- Links two push rods to the tube that holds a surveying telescope's focusing lens, so that all three move together by 2.5 mm each way.
- Datum: the sight line.
- Tube: centred on the datum, with a 16 mm end, 3 mm long, and a step behind it.
- Rods: 4 mm across, 15 mm to each side and 15 mm above, each with an M2 thread in its end. A coil spring round each rod, 5.6 mm across, presses on the piece with up to 2.5 N.
- A shelf lies 12 mm below the sight line; plugs hang down to 21 mm above it.
- Fixed parts in front and behind stand 9 mm apart along the sight line, with the middle of the travel halfway between them. They reach at most 12.5 mm to each side of the sight line and 13 mm above it.
- No stray reflections.
- Dry inside, -20 to +50 °C. 3,000 a year.

All the connections lie in one plane and the forces are a few newtons, so a flat plate is enough. It is laser-cut from 3 mm aluminium 5052, which matches the length of the tube's end and the room along the axis, and anodised black against reflections.

The centre hole is 16.1 mm, which leaves a thin gap for adhesive round the 16 mm end. The tube's step rests on the plate and squares the two.

The rods are held by M2 screws through 2.4 mm holes. That clearance lets the rods find their own line before the screws are tightened, so they don't force the tube sideways. The screws' heads stand 1.6 mm out in front, where the plate has only 0.5 mm left at the end of its travel, but they pass outside the fixed part there.

The outline widens upward from 21 mm at the bottom to 41 mm near the rods, measured to its sharp corners, which gives the springs a full seat. With the corners rounded, the plate is 40 mm across at its widest. It ends 10.5 mm below the sight line and 19.5 mm above, clear of shelf and plugs.

The part in build123d (millimetres):

```python
"""Lens carrier. The sight line is the z axis, toward the eyepiece, and y points down; the plate's front face is at z = 0."""

import math
from build123d import *

Z = Vector(0, 0, 1)
SIDES = (1, -1)
CLEAR = {2: 2.4, 2.5: 2.9, 3: 3.4, 4: 4.5}


def symmetric(half):
    """An outline from its right half, listed upward."""
    return [*half, *((-u, v, r) for u, v, r in reversed(half) if u)]


def outline(points, inset=0):
    """A closed wire through corners (u, v, radius), with every side moved in by inset."""
    spots = [Vector(u, v) for u, v, _ in points]
    sense = math.copysign(1, sum(a.cross(b).Z for a, b in zip(spots, spots[1:] + spots[:1])))
    arcs = []
    for k, (spot, (_, _, r)) in enumerate(zip(spots, points)):
        into, onward = (spot - spots[k - 1]).normalized(), (spots[(k + 1) % len(spots)] - spot).normalized()
        turn = math.atan2(into.cross(onward).Z, into.dot(onward))
        left = Z.cross(into + onward).normalized()
        spot += left * (sense * inset / math.cos(turn / 2))
        r = r and max(r - inset * math.copysign(1, turn * sense), 0.3)
        back = r * math.tan(abs(turn) / 2)
        arcs.append((spot - into * back, spot + left * math.copysign(r / math.cos(turn / 2) - r, turn), spot + onward * back, r))
    edges = []
    for (start, middle, end, r), following in zip(arcs, arcs[1:] + arcs[:1]):
        if r:
            edges.append(Edge.make_three_point_arc(start, middle, end))
        edges.append(Edge.make_line(end, following[0]))
    return Wire(edges)


RODS = [(s * 15, 15) for s in SIDES]
CARRIER_THICK = 3
DRAW_D = 17

with BuildPart() as carrier:
    with BuildSketch() as sketch:
        add(Face(outline(symmetric([(10.5, 10.5, 6), (20.5, -15, 4), (17.5, -19.5, 2)]))))
        Circle((DRAW_D - 0.9) / 2, mode=Mode.SUBTRACT)
        with Locations(*((x, -z) for x, z in RODS)):
            Circle(CLEAR[2] / 2, mode=Mode.SUBTRACT)
    extrude(sketch.sketch, CARRIER_THICK, dir=Z)

result = carrier.part
```
